A domed cap closes the middle of the cooled baffle ring in our diffusion pump. This part holds the cap down, and the user must be able to free it through the inlet without taking any screw out.

Measure from the ring's top face and the pump's axis. The cap is 154 mm across; its dome has a 400 mm radius and peaks at +6.7 mm. Two M4 screws with 7 mm heads stand in the ring, 82 mm to each side of the axis. The ring is 194 mm across, and gas flows past its rim, so stay within it.

Two grips stand on the cap. Their feet are 8 mm wide and 2.3 mm high and lie 25 to 33 mm from the axis, 38 degrees counter-clockwise from the line of the screws.

A spring pushes the cap up with 90 N. The inlet bore is 157 mm. Surroundings: high vacuum, oil vapour, solvent when cleaned. 300 a year.

The user should only slacken the screws, so the strap twists off them. Each end has a 4.5 mm slot, curved about the pump's axis, that runs out through one long edge. After 10 degrees the screw's centre is 82 × sin 10° = 14.2 mm from the middle line. The edge is at 10 mm, so the 7 mm head is clear by 0.7 mm. If the screws were slackened by only a turn or two, the spring would still push with nearly 90 N at that moment and would throw up the cap and the strap. It goes slack only when the cap has risen 16.3 mm, and M4 × 10 screws, with 7.7 mm in the ring, would come out before that.

The ring's designer is therefore asked for M4 × 25 screws, and for threads right through the ring, which is 24 mm deep there. Tightened, the screws reach 25 − 2.3 = 22.7 mm into it. The strap is loose after 16.3 + 0.4 = 16.7 mm, or 24 turns, and 5.9 mm of each screw is then still in its thread. The pump's instructions must say that the user undoes both screws by turns until the strap is loose, and only then twists it: twisted early, it would still be thrown up.

The strap is bowed 9.5 mm high and passes over the grips' feet. Near each end a kink presses on the dome, 0.4 mm before the end would lie on the ring. Harder tightening closes that gap, and the ring then limits the bending.

It is laser-cut from 2.28 mm stainless 304, bowed in rolls and kinked on the brake. Against the spring alone, the full width between the kinks sees 45 N × 11.8 mm/17.3 mm³ = 31 MPa.

At 182 mm it is longer than the inlet's bore. Tilted by 35 degrees it spans about 150 mm and passes.

CAD program (OpenSCAD, mm):

```openscad
// Strap. x runs along the line of the screws; z = 0 is the underside of the ends,
// 0.4 mm above the ring's top face when the kinks first touch the dome.

$fn = 96;

STRIP = 2.28;
STRIP_BEND = 2.4;
STRAP_W = 20;
STRAP_END = 91;
STRAP_SCREW = 82;
STRAP_SLOT = 4.5;
STRAP_KINK = 71;
STRAP_RISE = 9.5;  // its bow twists over the feet of the grips

STRAP_ANGLE = 2 * atan2(STRAP_RISE, STRAP_KINK);
KINK_R = STRIP_BEND + STRIP;
STRAP_BOW = STRAP_RISE / (1 - cos(STRAP_ANGLE)) - KINK_R;
SLOT_ANGLE = 10;
eps = 0.01;

// Points of an arc, without its last one, where the next piece starts.
function arc(centre, r, from, to, n) =
    [for (i = [0 : n - 1])
        let (a = from + (to - from) * i / n)
        centre + r * [cos(a), sin(a)]];

// The strap's line, at a height above its underside.
function line(t) = concat(
    [[-STRAP_END, t]],
    arc([-STRAP_KINK, KINK_R], KINK_R - t, -90, -90 + STRAP_ANGLE, 12),
    arc([0, STRAP_RISE - STRAP_BOW], STRAP_BOW + t, 90 + STRAP_ANGLE, 90 - STRAP_ANGLE, 64),
    arc([STRAP_KINK, KINK_R], KINK_R - t, -90 - STRAP_ANGLE, -90, 12),
    [[STRAP_KINK, t], [STRAP_END, t]]
);

// The section of a sheet that lies along the line.
module band(thickness) {
    upper = line(thickness);
    polygon(concat(line(0), [for (i = [len(upper) - 1 : -1 : 0]) upper[i]]));
}

// An arc about the pump's axis, so that the strap twists off its slackened screws.
module strap_slot(height) {
    rotate([0, 0, -SLOT_ANGLE])
        rotate_extrude(angle = SLOT_ANGLE, $fn = 720)
            translate([STRAP_SCREW - STRAP_SLOT / 2, 0])
                square([STRAP_SLOT, height]);
    for (a = [0, -SLOT_ANGLE])
        rotate([0, 0, a])
            translate([STRAP_SCREW, 0, 0])
                cylinder(d = STRAP_SLOT, h = height);
}

difference() {
    rotate([90, 0, 0])
        linear_extrude(height = STRAP_W, center = true)
            band(STRIP);
    for (a = [0, 180])
        rotate([0, 0, a])
            translate([0, 0, -eps])
                strap_slot(STRAP_RISE + eps);
}
```
